- Holds the front shell of a robot's torso to its frame, one on the left and one on the right: 300 a year.
- Datum: outer face of a 16 mm square upright, on its centre line, midway between two M5 threads that lie 24 mm apart vertically.
- The shell carries a block with an M4 thread 37.7 mm outward and 38 mm rearward of the datum, at the same height. The block's face looks to the rear, and the screw enters from there.
- The shell's place scatters sideways, by up to 2.5 mm inward and 0.5 mm outward.
- The shell's inner wall is 56 mm outward of the datum.
- Rearward of its face the block runs on along this wall as a tongue, past the end of whatever is screwed to the face. The tongue's inner side is 46.8 mm outward of the datum at the datum's height, and leans inward by 0.12 mm for each mm further up.
- Load: a visitor leaning on the shell, up to 60 N rearward at this point.
- Dry indoor air.

Two faces at right angles have to be joined: the upright's flank and the rear of the shell's block. A single bend in 3 mm steel sheet does it, laser-cut and zinc-plated.

One leg lies on the upright with two M5 clearance holes, so it cannot turn. The other stands across, 44 mm high at the bend and tapering to 16 mm at its end. The 60 N act 38 mm from the upright. Across the two screw holes that gives 60 x 38 / (33 x 3²/6) = 46 MPa, far below yield.

The M4 hole is a slot, 8 x 4.5 mm, lying sideways. It lets the screw move 3 mm inward and 1 mm outward, enough for the scatter of the shell, while the tab's face still fixes the shell fore and aft. The tab ends 42.7 mm outward, which leaves 2 mm of steel beyond the slot. Its upper corner stands 3.3 mm from the block's tongue, and still 0.8 mm when the shell sits 2.5 mm inward; an end 1.5 mm longer would then run into the tongue by 0.7 mm. The shape is symmetrical about its mid-height, so the same piece turned over fits the other side.

The model, in OpenSCAD:

```openscad
// Upper tab, drawn on the left: x points outward, y rearward and z up. The brief's datum is at x = 117, y = -50, z = 0.

$fn = 96;
eps = 0.01;

SIDES = [1, -1];  // left, right
CLEAR_4 = 4.5;  // clearance holes
CLEAR_5 = 5.5;
TORSO = [[160, 233], [350, 203], [540, 178], [730, 158], [920, 143]];  // height, half width
UPRIGHT_W = 16;
UPRIGHT_X = 109;
UPRIGHT_Y = 50;
FRAME_OUT = UPRIGHT_X + UPRIGHT_W / 2;
LEG_HALF = 62;
TAB_LEVELS = [262, 552];
TAB_T = 3;
TAB_H = 44;
TAB_PITCH = 24;
TAB_Y = -12;
BLOCK_INSERT = -22;

function product(v, i = 0) = i == len(v) ? 1 : v[i] * product(v, i + 1);

function weight(row, z) =
    product([for (other = TORSO) if (other[0] != row[0]) (z - other[0]) / (row[0] - other[0])]);

// Half width of the torso at any height.
function torso_half_width(z) =
    [for (row = TORSO) weight(row, z)] * [for (row = TORSO) row[1]];

// How far out a point lies that is offset square to the torso's flank.
function flank_x(z, offset) =
    let (lean = (torso_half_width(z - 1) - torso_half_width(z + 1)) / 2)
    torso_half_width(z) + offset / sqrt(1 + lean * lean);

function arc(centre, r, from, to, steps = 24) =
    [for (i = [0 : steps])
        let (a = from + (to - from) * i / steps)
        centre + r * [cos(a), sin(a)]];

level = TAB_LEVELS[1];
t = TAB_T;
reach = flank_x(level, BLOCK_INSERT);

// The section of the bent sheet; the inside radius is one thickness.
module folded() {
    centre = [FRAME_OUT + 2 * t, TAB_Y - t];
    end = reach + 5 + eps;
    polygon(concat(
        [[FRAME_OUT, -LEG_HALF]],
        arc(centre, 2 * t, 180, 90),
        [[end, TAB_Y + t], [end, TAB_Y]],
        arc(centre, t, 90, 180),
        [[FRAME_OUT + t, -LEG_HALF]]
    ));
}

module rounded(corners, radius) {
    offset(r = radius) offset(delta = -radius) polygon(corners);
}

module outline() {
    half = [[FRAME_OUT - 9, TAB_H / 2], [FRAME_OUT + 18, TAB_H / 2], [reach + 5, 8]];  // ends short of the block's tongue
    rounded(concat(half, [for (i = [2 : -1 : 0]) [half[i][0], -half[i][1]]]), 3);
}

module slot(length, d, h) {
    hull()
        for (s = SIDES)
            translate([s * (length - d) / 2, 0, 0])
                cylinder(d = d, h = h, center = true);
}

difference() {
    intersection() {
        linear_extrude(height = TAB_H + 2 * eps, center = true)
            folded();
        rotate([90, 0, 0])
            linear_extrude(height = 2 * (LEG_HALF + eps), center = true)
                outline();
    }

    translate([reach - 1, TAB_Y + t / 2, 0])
        rotate([90, 0, 0])
            slot(8, CLEAR_4, t + 2 * eps);

    for (s = SIDES)
        translate([FRAME_OUT - eps, -UPRIGHT_Y, s * TAB_PITCH / 2])
            rotate([0, 90, 0])
                cylinder(d = CLEAR_5, h = t + 2 * eps);
}
```
